A toothed wheel on a robot joint's motor shaft is what the safety brake catches. Heights count from the shaft's shoulder.

- Shaft: 30 mm seat, 33 mm shoulder at 0, retaining ring at 6 mm.
- A bought tolerance ring, 0.75 mm thick and 5 mm long, sits between shaft and wheel and slips at 8 to 16 Nm.
- Two opposite catch pins, 7.5 mm across, hard, at radius 23.95 mm. Their tops rest at 3 mm and rise to 6 mm.
- The plate that carries the pins has a 36.4 mm bore and rises to 2.5 mm round the wheel's hub.
- With the pins up, the shaft may turn 90° at most before it is caught, in either direction.
- A catch at speed strikes with 4 kN on each pin.

Make 3,000 a year.

Four teeth meet the 90° limit, and an even number lets two opposite teeth strike the two pins together. The toothed rim lies between 4 and 6 mm, 1 mm above the resting pins and fully covered by the raised ones. Below it a 35 mm hub passes through the plate's bore with 0.7 mm a side.

Contact pressure decides the flank. A flat one would meet a 3.75 mm pin radius over 2 mm with about 4.4 GPa. A hollow of 4.75 mm radius cradles the pin and brings that to 2.0 GPa, which C45 hardened to 50 HRC bears. Each tooth is 7 mm wide at its narrowest: 4,000 N / (7 × 2 mm) = 286 MPa in shear.

The blank is turned, the teeth are milled, and the wheel is hardened. Its bore is 31.5 mm for the tolerance ring, with a 0.8 mm lip of 30.2 mm at the bottom that centres the wheel and keeps the ring in.

CAD program (CadQuery, mm):

```python
"""Large ratchet."""

from math import asin, cos, degrees, hypot, radians, sin
import cadquery as cq

brake_seat = 30
slider_r, ratchet_r = 33, 19.5
RATCHET = 2
RATCHET_TOOTH, RATCHET_HUB, TOLERANCE_RING = (5.5, 7), (2.5, 6), (0.75, 5)  # height and width; wall and length; the same
FLANK_R = 4.75  # the hollow flanks cradle the catch pins


def polar(r, angle):
    return r * cos(radians(angle)), r * sin(radians(angle))


def ratchet_outline():
    height, width = RATCHET_TOOTH
    centres = ratchet_r + FLANK_R
    flank = degrees(asin((width / 2 + FLANK_R) / centres))
    inner, outer = centres - FLANK_R, centres + FLANK_R
    wheel = cq.Workplane("XY").circle(ratchet_r + height).extrude(RATCHET_HUB[1])
    for tooth in range(45, 360, 90):
        start, middle, end = tooth + flank, tooth + 45, tooth + 90 - flank
        (x0, y0), (x1, y1) = polar(centres, start), polar(centres, end)
        dx0, dy0 = polar(FLANK_R, start - 90)
        dx1, dy1 = polar(FLANK_R, end + 90)
        slot = (
            cq.Workplane("XY")
            .moveTo(*polar(inner, start))
            .threePointArc(polar(inner, middle), polar(inner, end))
            .threePointArc((x1 + dx1, y1 + dy1), polar(outer, end))
            .threePointArc(polar(outer, middle), polar(outer, start))
            .threePointArc((x0 + dx0, y0 + dy0), polar(inner, start))
            .close()
            .extrude(RATCHET_HUB[1])
        )
        wheel = wheel.cut(slot)
    return (
        wheel.edges("|Z")
        .filter(lambda e: hypot(e.Center().x, e.Center().y) > ratchet_r + height - 0.01)
        .fillet(0.5)
    )


def ratchet_profile(r):
    """The turned blank of radius r, from the shaft's shoulder. The lip in its bore centres it and keeps the tolerance ring in."""
    seat, (wall, top), (height, width) = brake_seat / 2, RATCHET_HUB, TOLERANCE_RING
    chamfer = 0.3
    return [
        (seat + 0.1, 0),
        (seat + wall, 0),
        (seat + wall, top - RATCHET),
        (r, top - RATCHET),
        (r, top),
        (seat + height + chamfer, top),
        (seat + height, top - chamfer),
        (seat + height, top - width - 0.2),
        (seat + 0.1, top - width - 0.2),
    ]


ratchet = (
    cq.Workplane("XZ")
    .polyline(ratchet_profile(slider_r))
    .close()
    .revolve(360, (0, 0, 0), (0, 1, 0))
    .intersect(ratchet_outline())
)

result = ratchet
```
